The drive of a chest compressor is enclosed by a front and a rear cover that meet on a plane through its axis; this is the front one. Measured from that axis and the covers' underside, it screws to a motor housing's flat, 27 mm in front of the axis, with M3 screws 20.6 and 87.6 mm up. It carries a 12 mm power jack at x = 26, z = 16.1 mm, a 3 mm lamp at (50, 14.2) and a 10 mm sounder at (52, 89.1), frees a 10 by 16 mm battery button at (-63.2, 70.1), and holds half of a keypad on top, 167.6 mm up. On the left a battery, 44 by 102 mm, enters across the joint through a foam seal. A 20 by 14 mm service port on the right, 20.6 mm up and closed by a rubber cover, and the drive's 60 mm neck underneath lie across the joint too. Fan air must leave through it, but no spray may enter (IP43). Users push the drive down with 77 N and twist it by this cover. The drive makes 34 W of heat; 1,500 covers a year.

Flame-retardant PC-ABS suits a tough cover round a battery and a motor, and moulding puts all its seats in one piece. The wall is 2.5 mm.

Two bosses reach the motor housing's flat, so the twist of a hand goes straight into the metal. Four more bosses take screws from the rear cover, which keeps those heads off the front. A tongue stands 2 mm past the seam and enters the rear cover, against spray.

Air leaves by ten upright grooves in a scooped hollow, open only at their heads, where the slots are 2.8 mm wide. A rib frame behind them carries a water-repellent mesh. The jack's hole has two flats, so the jack can't turn as its nut is tightened.

A shallow dimple round the battery button lets a finger press it without the button standing proud. Ribs under the roof hold the keypad's edge, and a cone inside finds the end of the button's spring.

The part in CadQuery (millimetres):

```python
"""Front shell. The drive's axis is x = y = 0, the front faces -y, and the covers' underside lies at z = 424.4."""

import math
import cadquery as cq

DRAFT = 0.6  # least draft of moulded walls, degrees
LEAN = math.tan(math.radians(DRAFT))
FAR = 120  # beyond the deepest moulding
NECK_Z = 422.3
LOCK_PUSH = 2
SPIGOT_NECK = 60
HOUSING_FLATS = 54
SHELL_SCREW_Z = (445, 512)
MODULE_Z, MODULE_TOP, MODULE_WALL, MODULE_ARC = NECK_Z + LOCK_PUSH + 0.1, 592, 2.5, 155
ROOF_Z, ROOF_W, SHELL_SEAT = 586.5, 19, 34
MODULE_HALF, MODULE_DEPTH = (77.5, 75), (47.5, 42.5)  # at the bottom and at the top
SCOOP = [(-50, 555), (-45, 551.5), (-39, 545), (-36, 535), (-35.5, 520), (-38, 495), (-42.5, 465), (-48, 440), (-52, 425)]  # y, z
VENT_PITCH, VENT_W, VENT_OPEN = 7.6, 3.4, 538
VENTS = [(491, 548), (495, 548), (500.5, 548), (510, 546.5), (521.5, 543.5)]  # foot and head of each groove, from the middle outward
FILTER_W = 77
FILTER_Z = (536.5, 551.5)
FILTER_Y = 32
BUTTON_AT, BUTTON_SIZE, DIMPLE_R, DIMPLE_DEPTH = (-63.2, 494.5), (10, 16), 35, 2.1
JACK_AT, JACK_Y, LAMP_AT, LAMP_Y, SOUNDER_AT = (26, 440.5), -43, (50, 438.6), -34, (52, 513.5)
CASE_SCREWS, CASE_JOINT = [(-58, 433), (62, 433), (64, 575), (-34, 579)], -14
PORT_Z = 445
PORT_SIZE = (20, 14)
KEYPAD_L, KEYPAD_W, KEYPAD_END, KEYPAD_Z, KEYPAD_FLANGE = 108, 48, 26, 588.2, 1.3
KEYPAD_RIBS = (6, 17, 28, 40, 50)
SOUNDER_Y = -31
SOUNDER_D = 10
PACK_Z, PACK_H, PACK_T, PACK_END_T, PACK_CORNER = BUTTON_AT[1], 102, 44, 40.6, 3
PACK_SEAM = -75.5
SEAL_GAP = 1.4
CATCH_SPRING = dict(outer=5, x=-44, y=-34.5)
THIN_PCB_T = 1


def moved_in(line, depth):
    """The same line of points, moved square to itself."""
    normals = [(b - a).cross(cq.Vector(0, 0, 1)).normalized() for a, b in zip(line, line[1:])]
    pairs = zip([normals[0], *normals], [*normals, normals[-1]])
    return [p + (a + b) * (depth / (1 + a.dot(b))) for p, (a, b) in zip(line, pairs)]


def peg(tip, root, d, draft=DRAFT):
    """A boss or core pin: d across at its tip, and wider by its draft toward the root."""
    tip = cq.Vector(*tip)
    way = cq.Vector(*root) - tip
    if not draft:
        return cq.Solid.makeCylinder(d / 2, way.Length, tip, way)
    return cq.Solid.makeCone(d / 2, d / 2 + way.Length * math.tan(math.radians(draft)), way.Length, tip, way)


def rib(a, b, root, thick):
    """A rib whose free edge runs from a to b; it thickens by its draft along the vector root."""
    a, b, root = cq.Vector(*a), cq.Vector(*b), cq.Vector(*root)
    along = (b - a).normalized()
    across = along.cross(root).normalized()
    rings = [
        cq.Wire.makePolygon(
            [p + root * k + along * (i * grow) + across * (j * (thick / 2 + grow)) for p, i, j in ((a, -1, -1), (b, 1, -1), (b, 1, 1), (a, -1, 1))],
            close=True,
        )
        for k, grow in ((0, 0), (1, root.Length * LEAN))
    ]
    return cq.Solid.makeLoft(rings, True)


def block(x, y, z):
    return cq.Solid.makeBox(x[1] - x[0], y[1] - y[0], z[1] - z[0], cq.Vector(x[0], y[0], z[0]))


def slab(low, high):
    """All between two heights, which close in by the draft toward -y."""
    points = [(v, z + way * v * LEAN) for v, z, way in ((-FAR, low, -1), (5, low, -1), (5, high, 1), (-FAR, high, 1))]
    return cq.Workplane("YZ", origin=(-300, 0, 0)).polyline(points).close().extrude(600)


def along_y(at, y):
    return (at[0], y, at[1])


def module_size(z):
    """Half the width and half the depth at that height."""
    t = (z - MODULE_Z) / (MODULE_TOP - MODULE_Z)
    return [a + (b - a) * t for a, b in (MODULE_HALF, MODULE_DEPTH)]


def scoop(depth=0.0):
    """The hollow round the vent, or that hollow made deeper."""
    line = moved_in([cq.Vector(y, z, 0) for y, z in SCOOP], -depth)
    return (
        cq.Workplane("YZ", origin=(-70, 0, 0))
        .spline(line)
        .lineTo(-70, line[-1].y)
        .lineTo(-70, line[0].y)
        .close()
        .extrude(140)
    )


def dimple(depth=0.0):
    x, z = BUTTON_AT
    out = cq.Vector(x, -math.sqrt(MODULE_ARC**2 - x**2), 0) * (1 / MODULE_ARC)
    centre = cq.Vector(0, MODULE_ARC - module_size(z)[1], z) + out * (MODULE_ARC + DIMPLE_R - DIMPLE_DEPTH)
    return cq.Workplane().sphere(DIMPLE_R + depth).translate(centre)


def module_plan(z, inset, corner_r):
    half, depth = (v - inset for v in module_size(z))
    corner = half - 0.5, MODULE_ARC - inset - depth - math.sqrt((MODULE_ARC - inset) ** 2 - (half - 0.5) ** 2)
    return (
        cq.Sketch()
        .arc((-corner[0], corner[1]), (0.0, -depth), corner)
        .segment((half + 0.05, 3.0))
        .segment((-half - 0.05, 3.0))
        .close()
        .assemble()
        .vertices("<Y")
        .fillet(corner_r)
    )


def module_body(inset=0.0):
    """The front half of the module, solid, running 3 past the seam; or the room within a wall of inset."""
    eave = ROOF_Z - 0.75 * inset
    plans = [
        module_plan(z, inset + narrower, 9 - inset - narrower / 8).moved(cq.Location(cq.Vector(0, 0, z)))
        for z, narrower in ((MODULE_Z - 2, 0), (eave, 0), (MODULE_TOP + 0.5 - 0.75 * inset, ROOF_W))
    ]
    body = (
        cq.Workplane()
        .placeSketch(*plans)
        .loft(ruled=True)
        .intersect(slab(MODULE_Z + inset, MODULE_TOP - inset))
    )
    body = (
        body.edges()
        .filter(lambda e: e.Center().y < 2 and all(abs(v.Z - eave) < 0.01 for v in e.Vertices()))
        .fillet(8 - inset)
    )
    if inset < 2:
        body = body.faces("<Z").edges().filter(lambda e: e.Center().y < 2).fillet(3.2 - inset)
    return body.cut(scoop(1.2 * inset)).cut(dimple(inset))


def keypad_outline(grow=0.0):
    x, y, end = KEYPAD_L / 2 + grow, KEYPAD_W / 2 + grow, KEYPAD_END / 2 + 0.7 * grow
    outline = cq.Sketch()
    for s in (-1, 1):
        outline = outline.arc((1.5 - x, s * end), (0.0, s * y), (x - 1.5, s * end))
        outline = outline.arc((s * (x - 1.5), -end), (s * x, 0.0), (s * (x - 1.5), end))
    return outline.assemble().vertices().fillet(4 + grow)


def keypad_column(grow, low, high):
    return cq.Workplane(origin=(0, 0, low)).placeSketch(keypad_outline(grow)).extrude(high - low)


def pack_section(grow=0.0):
    """Across the pack, as (y, z) from its middle."""
    y, end, z = PACK_T / 2 + grow, PACK_END_T / 2 + grow, PACK_H / 2 + grow
    section = cq.Sketch()
    for s in (-1, 1):
        section = section.arc((s * end, -z), (s * y, 0.0), (s * end, z))
        section = section.segment((-end, s * z), (end, s * z))
    return section.assemble().vertices().fillet(PACK_CORNER + grow)


def along_pack(x0, x1, grow=0.0):
    """A solid through the section of the pack, which narrows by the draft away from the pack's seam."""
    sections = [pack_section(grow - abs(x - PACK_SEAM) * LEAN).moved(cq.Location(cq.Vector(0, 0, x))) for x in (x0, x1)]
    return cq.Workplane("YZ", origin=(0, 0, PACK_Z)).placeSketch(*sections).loft(ruled=True)


def window_x(x, y, z, size, radius):
    """An opening through an end wall, across the seam, with draft toward -y."""
    points = [(y, size / 2 - abs(y) * LEAN), (y, abs(y) * LEAN - size / 2), (4, -size / 2 - 4 * LEAN), (4, size / 2 + 4 * LEAN)]
    opening = cq.Sketch().polygon([*points, points[0]]).vertices("<X").fillet(radius)
    return cq.Workplane("YZ", origin=(x[0], 0, z)).placeSketch(opening).extrude(x[1] - x[0])


def module_notches():
    """Openings across the seam: spigot, keypad, battery and service port."""
    spigot = cq.Workplane(origin=(0, 0, MODULE_Z - 2)).circle((SPIGOT_NECK + 0.3) / 2).extrude(7)
    slot = keypad_column(2, KEYPAD_Z - 1, MODULE_TOP).intersect(slab(KEYPAD_Z - 0.27, KEYPAD_Z + THIN_PCB_T + KEYPAD_FLANGE + 0.27))
    mouth = along_pack(-82, -66, SEAL_GAP + 0.15).intersect(slab(PACK_Z - PACK_H / 2 - SEAL_GAP - 0.1, PACK_Z + PACK_H / 2 + SEAL_GAP + 0.1))
    notches = [spigot, slot, keypad_column(0, KEYPAD_Z + 1, MODULE_TOP + 2), keypad_column(-1.5, KEYPAD_Z - 5, KEYPAD_Z + 1), mouth,
               window_x((70, 82), -PORT_SIZE[0] / 2, PORT_Z, PORT_SIZE[1] + 0.2, 3)]
    return [notch.val() for notch in notches]


def wall_slot(x, low, high, width, inner=-31):
    """An upright slot through a shell, wider by its draft outside."""
    return (
        cq.Workplane("XZ", origin=(x, inner, (low + high) / 2))
        .slot2D(high - low, width, 90)
        .workplane(offset=18)
        .slot2D(high - low + 0.4, width + 0.4, 90)
        .loft(ruled=True)
    )


def vent_slots():
    """The grooves of the vent, and their open heads."""
    grooves, heads = [], []
    hollow = scoop(1.4)
    for k, (foot, head) in enumerate(VENTS):
        for x in (-(k + 0.5) * VENT_PITCH, (k + 0.5) * VENT_PITCH):
            grooves.append(wall_slot(x, foot, head, VENT_W).intersect(hollow).val())
            heads.append(wall_slot(x, VENT_OPEN + 0.3, head - 0.3, VENT_W - 0.6).val())
    return [*grooves, *heads]


def button_column(gap, y0, y1):
    """The oval of a battery button, with draft toward y1."""
    less = abs(y1 - y0) * LEAN
    return (
        cq.Workplane("XZ", origin=along_y(BUTTON_AT, y0))
        .ellipse(BUTTON_SIZE[0] / 2 + gap, BUTTON_SIZE[1] / 2 + gap)
        .workplane(offset=y0 - y1)
        .ellipse(BUTTON_SIZE[0] / 2 + gap - less, BUTTON_SIZE[1] / 2 + gap - less)
        .loft(ruled=True)
    )


def shell_holes():
    """What is sunk or pierced from outside."""
    holes = [*vent_slots(), button_column(0.8, -40, -20).val()]
    for z in SHELL_SCREW_Z:
        holes += [peg((0, -SHELL_SEAT, z), (0, -60, z), 6.2, 1), peg((0, -HOUSING_FLATS / 2 + 0.1, z), (0, -SHELL_SEAT - 1, z), 3.3)]
    x, z = JACK_AT
    holes += [peg((x, JACK_Y, z), (x, -60, z), 16.6, 3),
              peg((x, JACK_Y + 2.6, z), (x, -60, z), 12.2, 0).intersect(block((x - 7, x + 7), (-60, 0), (z - 5.6, z + 5.6))),
              peg(along_y(LAMP_AT, LAMP_Y + 0.1), along_y(LAMP_AT, -60), 3.02, 0.5),
              peg(along_y(SOUNDER_AT, SOUNDER_Y + 0.1), along_y(SOUNDER_AT, -60), 2.4, 0.5)]
    return holes


def filter_frame(x, y, z):
    """The rib round a vent, between two x and two z; its edge at y carries a filter."""
    line = [(x[i], -y, z[j]) for i, j in ((0, 0), (1, 0), (1, 1), (0, 1), (0, 0))]
    return [rib(a, b, (0, -30, 0), 1.5) for a, b in zip(line, line[1:])]


def shell_fittings():
    """Bosses, ribs and frames on the inner face."""
    seat = (CATCH_SPRING["x"], PACK_Z)
    fittings = filter_frame((1 - FILTER_W / 2, FILTER_W / 2 - 1), FILTER_Y, (FILTER_Z[0] + 1, FILTER_Z[1] - 1))
    fittings += [peg((0, -HOUSING_FLATS / 2, z), (0, -60, z), 9.4, 1) for z in SHELL_SCREW_Z]
    fittings += [rib((s * x, -0.5, KEYPAD_Z - 1.8), (s * x, -0.5, MODULE_TOP), (0, -50, 0), 1.1) for x in KEYPAD_RIBS for s in (-1, 1)]  # carry the keypad
    fittings += [peg(along_y(seat, CATCH_SPRING["y"]), along_y(seat, -60), CATCH_SPRING["outer"] + 1),
                 peg(along_y(seat, CATCH_SPRING["y"] + 2.33), along_y(seat, CATCH_SPRING["y"] - 0.5), 2, 20)]  # a cone finds the spring's free end
    fittings += [peg(along_y(JACK_AT, JACK_Y + 2.5), along_y(JACK_AT, -60), 20), peg(along_y(LAMP_AT, LAMP_Y), along_y(LAMP_AT, -60), 6)]
    fittings += [peg(along_y(SOUNDER_AT, SOUNDER_Y), along_y(SOUNDER_AT, -60), SOUNDER_D)]
    fittings += [peg(along_y(at, CASE_JOINT), along_y(at, -60), 6).cut(peg(along_y(at, -42), along_y(at, CASE_JOINT + 1), 1.9, 0.5)) for at in CASE_SCREWS]
    return fittings


def shell_outside():
    """The shell before it is hollowed, with a tongue along the seam."""
    tongue = module_body(1.35).intersect(block((-99, 99), (-1, 2), (400, 600)))
    return module_body().intersect(block((-99, 99), (-FAR, 0), (400, 600))).union(tongue)


def shell_room():
    return module_body(MODULE_WALL).cut(cq.Workplane().newObject(shell_fittings()))


result = (
    shell_outside()
    .cut(shell_room())
    .cut(cq.Workplane().newObject(module_notches()))
    .cut(cq.Workplane().newObject(shell_holes()))
)
```
